A small camera looks past a robot's tool, and this part holds it to the tool housing. Its aim is calibrated once, so it must not shift when bumped; allow 50 N at the camera.

Datum: the tool's axis, with heights from the tool flange's face toward the wrist.

The housing is 86 mm in diameter from height 57 down to 21. Below that come a light ring of 85.6 mm, down to 15, and the flange of 84 mm; above 57 a soft rubber band of about the housing's diameter lies on a narrower collar. It has radial M4 threads at 48.5 and 30.5, and between them, at 39.5, a coaxial socket with a 6 mm body that must pass through. The camera's body is 29 mm square and 40 long, from −15 to 25, with its optical axis 70 mm out. Its inner face has M3 threads, 5 deep, at 16 and 4. A plastic shell goes over everything. Its top rests at 64 and is held by two M3 screws, 48.5 mm out and 8 mm to each side.

50 a year.

The camera's face is 55.5 mm from the axis and the housing's surface 43, so a block 12.5 mm thick in the middle fills the gap. It is milled from 6061-T6, 25.4 mm wide, a stock width. Solid metal keeps the camera's aim, and at 50 a year one machined block is cheaper than a bracket with several joints.

The inner side is a saddle of 86 mm, which seats round the housing and keeps the block from twisting about its screws. The block runs from −1 to 64, long enough for both pairs of screws and for the shell's top to rest on.

The screws go in from opposite sides. The camera's M3 heads sink 4.5 mm into the saddle and leave it free to seat; an M3x12 then enters the camera by 4 mm. The camera goes on first, and the M4 screws follow from outside, above it, also in wells. Between them a 6.6 mm hole passes the socket. Two M3 threads in the top end take the shell.

The model, in OpenSCAD:

```openscad
/*
Camera carrier. Z is the tool's axis and points to the wrist; z = 0 lies 113 above the tool flange's face, and the camera is toward -X.

LARGE and SMALL are the sizes of the arm's joints, of which only SMALL.front counts here: it sets the height of the shell's top.
*/

$fn = 96;

RUN_GAP = 0.5;
SMALL_FRONT = -46;
TOOL_D = 86;
CAMERA_X = -70;
CAMERA_BODY = 29;
SHELL_T = 2.5;
CARRIER_W = 25.4;
CARRIER_END = -114;
CARRIER_SCREWS = [-64.5, -82.5];
CAMERA_SCREWS = [-97, -109];
CAMERA_WAY = -73.5;
JACK_D = 6;
PITCH = [[2.5, 0.45], [3, 0.5], [4, 0.7], [5, 0.8], [6, 1], [8, 1.25], [10, 1.5]];
CLEAR = [[2.5, 2.9], [3, 3.4], [4, 4.5], [5, 5.5], [6, 6.6], [8, 9], [10, 11]];
HEAD = [[2.5, 4.5], [3, 5.5], [4, 7], [5, 8.5], [6, 10], [8, 13], [10, 16]];
above = 0.3;  // how far a hole's cutter stands out of the face

CARRIER_X = CAMERA_X + CAMERA_BODY / 2;
CARRIER_TOP = SMALL_FRONT - RUN_GAP - SHELL_T;
SHELL_SCREWS = [for (y = [-8, 8]) [CARRIER_X + 7, y, CARRIER_TOP]];
thick = -TOOL_D / 2 - CARRIER_X;

// The holes start at the origin and run along +Z.

module hole(d, depth) {
    translate([0, 0, -above])
        cylinder(d = d, h = depth + above);
}

// A tapped blind hole, drilled 3 pitches deeper than its thread.
module tapped(d, depth) {
    pitch = lookup(d, PITCH);
    core = d - pitch;
    end = depth + 3 * pitch;
    rotate_extrude()
        polygon([
            [0, -above], [d / 2, -above], [d / 2, depth],
            [core / 2, depth], [core / 2, end], [0, end + 0.3 * core]
        ]);
}

module clear(d, depth) {
    hole(lookup(d, CLEAR), depth);
}

module counterbored(d, depth, well) {
    hole(lookup(d, HEAD) + 0.8, well);
    clear(d, depth);
}

module carrier_holes() {
    for (z = CARRIER_SCREWS)
        translate([CARRIER_X, 0, z])
            rotate([0, 90, 0])
                counterbored(4, thick + 0.5, 4.5);
    translate([CARRIER_X, 0, CAMERA_WAY])
        rotate([0, 90, 0])
            clear(JACK_D, thick + 0.5);
    for (z = CAMERA_SCREWS)
        translate([-TOOL_D / 2, 0, z])
            rotate([0, -90, 0])
                counterbored(3, thick + 0.5, 4.5);
    for (p = SHELL_SCREWS)
        translate(p)
            rotate([180, 0, 0])
                tapped(3, 7);
}

difference() {
    translate([0, 0, CARRIER_END])
        linear_extrude(CARRIER_TOP - CARRIER_END)
            difference() {
                translate([CARRIER_X, -CARRIER_W / 2])
                    square([-CARRIER_X, CARRIER_W]);
                circle(d = TOOL_D, $fn = 360);
            }
    carrier_holes();
}
```
